- Finger piece for a three-way slide switch in the head of a handheld camera stabiliser.
- Datum: the head's outer surface, at the middle of the switch; depths are measured inward.
- Switch: case face at depth 2.0. Its round knob, 1.6 mm across, ends at depth 0.4 and moves 1.2 mm each way.
- Window in the head's wall: 10.2 mm clear along the travel and 5.0 mm across.
- The finger piece should stand little above the surface, so that it is not moved by accident, but must be found by touch.
- Load: a fingertip's sideways push.
- Dry use.
- Yearly number: 20,000.

The travel takes 2.4 mm of the 10.2 mm window, which leaves at most 7.8 mm for the slider. I make it 7.4 by 4.4 mm, so it has about 0.2 mm at each end of its travel and 0.3 mm at each side.

It is moulded in PC-ABS. A blind hole, 1.7 mm across and 1.3 mm deep, fits over the switch's knob and is bonded there. The knob's end then sits at the hole's floor, with the slider's back at depth 1.7 mm, 0.3 mm clear of the switch case.

The body is 2.4 mm high and stands 0.7 mm out of the head. Five ribs across the travel, 0.4 mm high and 1.3 mm apart, give the fingertip its hold.

The sides have 2° of draft toward the ribs and the mould parts at the back face, so the piece needs no slides.

The part in build123d (millimetres):

```python
"""Mode slider. z = 0 is its back, 1.7 mm inside the head's outer surface; z points out of the head, x along the travel."""

import math
from build123d import *

CUT = Mode.SUBTRACT
CORE_DRAFT = 2


def sin(degrees):
    return math.sin(math.radians(degrees))


def tan(degrees):
    return math.tan(math.radians(degrees))


def level(z):
    """Sketch plane for (x, y); it faces up."""
    return Plane.XY.offset(z)


def trace(corners, closed=True):
    """Lines through corners (u, v) or (u, v, radius)."""
    points, stops, edges = [Vector(*c[:2]) for c in corners], [], []
    for k, (corner, p) in enumerate(zip(corners, points)):
        if len(corner) < 3 or not corner[2]:
            stops.append((p, None, p))
            continue
        a, b = (points[k - 1] - p).normalized(), (points[(k + 1) % len(points)] - p).normalized()
        half, r = a.get_angle(b) / 2, corner[2]
        stops.append((p + a * (r / tan(half)), p + (a + b).normalized() * (r / sin(half) - r), p + b * (r / tan(half))))
    for k, (start, middle, end) in enumerate(stops):
        if middle is not None:
            edges.append(Edge.make_three_point_arc(start, middle, end))
        onward = stops[(k + 1) % len(stops)][0]
        if (closed or k < len(stops) - 1) and (onward - end).length > 1e-6:
            edges.append(Edge.make_line(end, onward))
    return Wire(edges)


def outline(corners, on=Plane.XY):
    face = Face(trace(corners))
    return (face if face.normal_at().Z > 0 else -face).moved(on.location)


def rect(u0, u1, v0, v1, r=0, on=Plane.XY):
    return outline([(u0, v0, r), (u1, v0, r), (u1, v1, r), (u0, v1, r)], on)


def panel(w, h, r=0, at=(0, 0), on=Plane.XY):
    return rect(at[0] - w / 2, at[0] + w / 2, at[1] - h / 2, at[1] + h / 2, r, on)


def disc(d, at=(0, 0), on=Plane.XY):
    return Face(Wire.make_circle(d / 2, Plane(on.from_local_coords(tuple(at)), on.x_dir, on.z_dir)))


SLIDER_W = 7.4
KNOB_D = 1.6

with BuildPart() as slider:
    extrude(panel(SLIDER_W, 4.4, 0.8), 2.4, taper=CORE_DRAFT)
    extrude([panel(0.8, 3.4, 0.2, (x, 0), level(2.4)) for x in (-2.6, -1.3, 0, 1.3, 2.6)], 0.4, taper=10)
    extrude(disc(KNOB_D + 0.1), 1.3, mode=CUT)

result = slider.part
```
